A hand-swung lifting arm turns on a vertical spindle, and this piece holds the spindle's bearings on top of a column; 120 are needed a year. All depths run down from its upper face. Two 80 mm bearing cups and their spacer form a stack from 14.5 to 105.5 mm. A 70 mm lock nut turns below them, down to 122.3 mm, and the spindle's thread down to 124 mm. A seal bush, 30 mm across and 20 mm long, sits from 128 to 148 mm and receives air at 0.5 MPa from below. The foot, at 153 mm, stands in a 100.2 mm recess of a steel flange and is braced by four gussets, which stand a quarter turn apart and reach up to 60 mm. A cap closes the top, with six 5.5 mm holes on a 90 mm circle, two of them in line with gussets. The arm tilts the bearings with 1,720 N m. Air that leaks past the bush's seal must not reach them.

The recess and the bearings set a 100 mm outside and an 80 mm bore, which leaves a 10 mm wall. Under 1,720 N m that section sees about 30 MPa, so S235 is enough, and it welds well to flange and gussets. I turn it from bar and size the two seats after welding, because the heat would pull a finished H7 bore out of round.

The bore steps down to 76.4 mm at 105.5 mm. That shoulder carries the lower cup and still clears the 70 mm nut by 3.2 mm all round. Below it a 30 mm seat takes the bush, which stops on a 25 mm hole that admits the air. A 3 mm weep hole leaves the side just above the bush, so leaked air escapes before it reaches the bearings. Six M5 threads, 13 mm deep, lie in the middle of the wall for the cap.

The model, in CadQuery:

```python
"""Swing housing. z runs down, and the upper face lies at z = 70."""

import math
import cadquery as cq

BASE_HEIGHT, SECTION = 197, 910
ARM_UNDERSIDE = 2285
M5 = (5, 0.8)
EDGE = 1
FINE_EDGE = 0.5
TOP_FLANGE_T, TOP_RECESS = 50, 5
HOUSING_FACE = 70
BEARING_AT = 80
TAIL_D = 25
SEAL_BUSH_D = 30
SEAL_BUSH_L = 20
WEEP_D, WEEP_ANGLE = 3, -45  # air that passes the bush's seal gets out ahead of the bearings, midway between two gussets
CAP_SCREWS = 6

# Housing diameter, then taper roller bearings, their spacer and the KM nut.
outside = 100
od, width, cup, spacer = 80, 20, 15.5, 60  # bearings 32010, nut KM10
nut_h = 11

first_cup = BEARING_AT + width  # backs of the two cups
second_cup = first_cup + spacer
nut_at = second_cup + width
thread_end = nut_at + nut_h + 3
floor = thread_end + 4
shoulder_d = od - 3.6
screw_pcd = (od + outside) / 2

COLUMN_TOP = BASE_HEIGHT + 2 * SECTION
SWING_HOUSING_END = ARM_UNDERSIDE - COLUMN_TOP - TOP_FLANGE_T + TOP_RECESS

# From the seat of the seal bush out to the housing's mouth.
shoulder, seat = second_cup + cup, floor + SEAL_BUSH_L

housing = (
    cq.Workplane("XZ")
    .polyline([
        (outside / 2 - FINE_EDGE, HOUSING_FACE),
        (outside / 2, HOUSING_FACE + FINE_EDGE),
        (outside / 2, SWING_HOUSING_END - EDGE),
        (outside / 2 - EDGE, SWING_HOUSING_END),
        (TAIL_D / 2, SWING_HOUSING_END),
        (TAIL_D / 2, seat),
        (SEAL_BUSH_D / 2, seat),
        (SEAL_BUSH_D / 2, floor + EDGE),
        (SEAL_BUSH_D / 2 + EDGE, floor),
        (shoulder_d / 2, floor),
        (shoulder_d / 2, shoulder),
        (od / 2, shoulder),
        (od / 2, HOUSING_FACE + EDGE),
        (od / 2 + EDGE, HOUSING_FACE),
    ])
    .close()
    .revolve(360, (0, 0), (0, 1))
)

# A tapped hole, drilled three pitches deeper than its thread, with its thread at the major diameter and the drill's point.
thread_d, pitch = M5
tap_depth = 13
drill_d = round((thread_d - pitch) * 10) / 10
drill_depth = tap_depth + math.ceil(3 * pitch)
point = drill_depth + drill_d / 2 / math.tan(math.radians(118 / 2))
cutter = (
    cq.Workplane("XZ")
    .polyline([
        (0, 0),
        (thread_d / 2, 0),
        (thread_d / 2, tap_depth),
        (drill_d / 2, tap_depth),
        (drill_d / 2, drill_depth),
        (0, point),
    ])
    .close()
    .revolve(360, (0, 0), (0, 1))
    .val()
)
housing_holes = (
    cq.Workplane("XY", origin=(0, 0, HOUSING_FACE))
    .polarArray(screw_pcd / 2, 30, 360, CAP_SCREWS)
    .eachpoint(lambda loc: cutter.moved(loc))
)

weep_x, weep_y = math.cos(math.radians(WEEP_ANGLE)), math.sin(math.radians(WEEP_ANGLE))
weep_hole = (
    cq.Workplane(cq.Plane(
        origin=(outside / 2 * weep_x, outside / 2 * weep_y, floor - WEEP_D),
        xDir=(0, 0, 1),
        normal=(-weep_x, -weep_y, 0),
    ))
    .circle(WEEP_D / 2)
    .extrude((outside - shoulder_d) / 2 + 1)
)

result = housing.cut(housing_holes).cut(weep_hole)
```
